In a camera head, the pan motor sits 42.5 mm behind the lens's pivot. Two idlers of one kind bridge the distance.

- Axes in line, from the lens pivot: idlers at 15 and 30.5 mm, motor at 42.5 mm.
- Lens gear: 29 teeth; motor pinion: 17 teeth; both stainless, module 0.5.
- Each idler turns on a fixed 3 mm steel pin, 2.8 mm of which stands above the floor.
- Height between floor and cover: 3.3 mm. The other gears lie between 0.2 and 2.9 mm above the floor.
- Lens torque: 0.5 N m at the peak, 45°/s, back and forth.
- An inductive sensor reads the rear idler's teeth.
- Sealed and greased; 300 a year.

With 15.5 mm between two equal idlers, module 0.5 gives 31 teeth each. The same count fits the lens gear, (29 + 31) / 4 = 15 mm, and the pinion, (31 + 17) / 4 = 12 mm.

The peak is 0.5 / 0.00725 = 69 N at the teeth. An idler is pushed by one neighbour and pushes the other, so its pin sees up to 138 N. Over about 2.7 mm of a 3 mm pin that is 17 MPa, which greased brass can take at this slow swing. So the gear runs straight on the pin, without a bush. Brass also gives the inductive sensor its metal teeth.

The disc is 2.9 mm thick. It starts 0.1 mm off the floor, covers its mates' full width and leaves 0.3 mm under the cover, which keeps it on its pin. It is turned, reamed to 3.03 mm and hobbed.

The part in CadQuery (millimetres):

```python
"""Pan idler."""

import math
import cadquery as cq

FINE_MODULE = 0.5
BACKLASH = 0.08  # of the module, on each gear
PAN_IDLER_TEETH = 31
PAN_IDLER = [(3.03, 0), (16.5, 0), (16.5, 2.9), (3.03, 2.9)]


def turned(profile):
    """A turned blank, from the (diameter, z) points of its half section."""
    points = [(d / 2, z) for d, z in profile]
    return cq.Workplane("XZ").polyline(points).close().revolve(360, (0, 0), (0, 1))


def flank(module, teeth, shift=0, backlash=BACKLASH):
    """(radius, half the tooth's angle) from root to tip of a 20 degree involute."""
    pitch, pressure = module * teeth / 2, math.radians(20)
    base, root, tip = pitch * math.cos(pressure), pitch + module * (shift - 1.25), pitch + module * (shift + 1.05)
    involute = lambda angle: math.tan(angle) - angle
    half = (math.pi / 2 + 2 * shift * math.tan(pressure) - backlash) / teeth + involute(pressure)
    start = max(base, root + 0.1 * module)
    return [(r, half - involute(math.acos(min(base / r, 1)))) for r in (root, *(start + (tip - start) * k for k in (0, 0.45, 1)))]


def spur(module, teeth, z, shift=0, backlash=BACKLASH):
    """The outline of a spur gear, with a tooth on +x."""
    rows = flank(module, teeth, shift, backlash)

    def side(k, way):
        angles = [(r, 2 * math.pi * k / teeth + way * a) for r, a in rows]
        return [(r * math.cos(a), r * math.sin(a)) for r, a in angles]

    outline = cq.Workplane("XY", origin=(0, 0, z))
    for k in range(teeth):
        rise, fall = side(k, -1), side(k, 1)
        outline = outline.lineTo(*rise[0]) if k else outline.moveTo(*rise[0])
        outline = (
            outline.lineTo(*rise[1])
            .threePointArc(rise[2], rise[3])
            .lineTo(*fall[3])
            .threePointArc(fall[2], fall[1])
            .lineTo(*fall[0])
        )
    return outline.close()


blank = PAN_IDLER
module = FINE_MODULE
teeth = PAN_IDLER_TEETH

result = turned(blank).intersect(spur(module, teeth, -1).extrude(20))
```
